The instrument deck of a survey boat must lift off, so each aft leg plugs into a soft PVC socket on the hull; design the leg's lower end. The upright socket is 22.4 mm in bore, 19 mm deep, widens to 24 mm at its mouth, and has a flat rim 46 mm across. An M5 × 25 screw enters from the side, 8 mm below the mouth, with its head seated 21 mm from the axis. Above comes a tube of 25.4 mm outside diameter with a 1.6 mm wall. The leg carries 130 N down and 30 N sideways, the latter 147 mm above the mouth. Everything gets wet. Make 40 a year.

All the fits share one axis, so the foot is turned from 6061-T6 bar and anodised.

The plug is 22 mm in diameter and 18 mm long. It enters the 22.4 mm socket freely and stops 1 mm short of its bottom, so the load goes through the flange. That flange is 32 mm across and rests on a ring from 24 to 32 mm: 130 N / 352 mm² = 0.4 MPa, gentle enough for soft PVC. The side load is harder on the socket: it tips the foot with 30 × 0.156 = 4.7 N m about the plug's middle. If the 16 mm of plug that touch the bore took all of it, the pressure at their ends would be 6 × 4700 / (22 × 16²) = 5 MPa. Soft PVC stands some 10 MPa before it tears, so the socket holds, but it gives, and the leg leans until the deck and the other legs steady it.

At the cross thread, the plug's weakest section, the side load gives 30 × 0.155 = 4.7 N m: only about 7 MPa.

A 40 mm spigot, 22.1 mm in diameter, is glued into the 22.2 mm tube. The tube's end lands on a shoulder 16 mm above the rim, with a cone between. An M5 thread runs right across the plug, and the locking screw fills 15 mm of it.

The model, in build123d:

```python
"""Post foot."""

import math
from build123d import *

PLUG_D = 22
PLUG_L = 18
LOCK_Z = -8
POST_D = 25.4
POST_WALL = 1.6
SPIGOT_L = 40
POST_FOOT_H = 16
X = Vector(1, 0, 0)
UP = (Align.CENTER, Align.CENTER, Align.MIN)
CUT = Mode.SUBTRACT


def sin(angle):
    return math.sin(math.radians(angle))


def cos(angle):
    return math.cos(math.radians(angle))


def outline(points):
    """A face through corners (u, v), or (u, v, radius) where the corner is rounded."""
    corners, turns, edges = [Vector(*p[:2]) for p in points], [], []
    for k, (here, point) in enumerate(zip(corners, points)):
        back, on = (corners[k - 1] - here).normalized(), (corners[(k + 1) % len(points)] - here).normalized()
        r, half = point[2] if len(point) > 2 else 0, back.get_angle(on) / 2
        cut = r * cos(half) / sin(half)
        turns.append((here + back * cut, here + (back + on).normalized() * (r / sin(half) - r), here + on * cut) if r else (here,))
    for turn, following in zip(turns, turns[1:] + turns[:1]):
        if len(turn) == 3:
            edges.append(Edge.make_three_point_arc(*turn))
        if (following[0] - turn[-1]).length > 1e-4:
            edges.append(Edge.make_line(turn[-1], following[0]))
    return Face(Wire(edges))


def turned(profile, mode=Mode.ADD):
    """Revolves (radius, z) corners about z."""
    revolve(Plane.XZ * outline(profile), Axis.Z, mode=mode)


def pin(d, start, way, length, mode=Mode.ADD):
    with Locations(Plane(start, z_dir=way)):
        Cylinder(d / 2, length, align=UP, mode=mode)


def hole(d, start, way, depth):
    pin(d, start, way, depth, CUT)


SPIGOT_R = POST_D / 2 - POST_WALL - 0.05


def socket_plug():
    return [(0, -PLUG_L), (PLUG_D / 2 - 1, -PLUG_L), (PLUG_D / 2, 1 - PLUG_L), (PLUG_D / 2, 0)]


def spigot(z):
    return [(SPIGOT_R, z), (SPIGOT_R, z + SPIGOT_L - 1), (SPIGOT_R - 1, z + SPIGOT_L), (0, z + SPIGOT_L)]


with BuildPart() as part:
    turned([*socket_plug(), (16, 0), (16, 6), (POST_D / 2, POST_FOOT_H), *spigot(POST_FOOT_H)])
    hole(5, (-PLUG_D / 2, 0, LOCK_Z), X, PLUG_D)

result = part.part
```
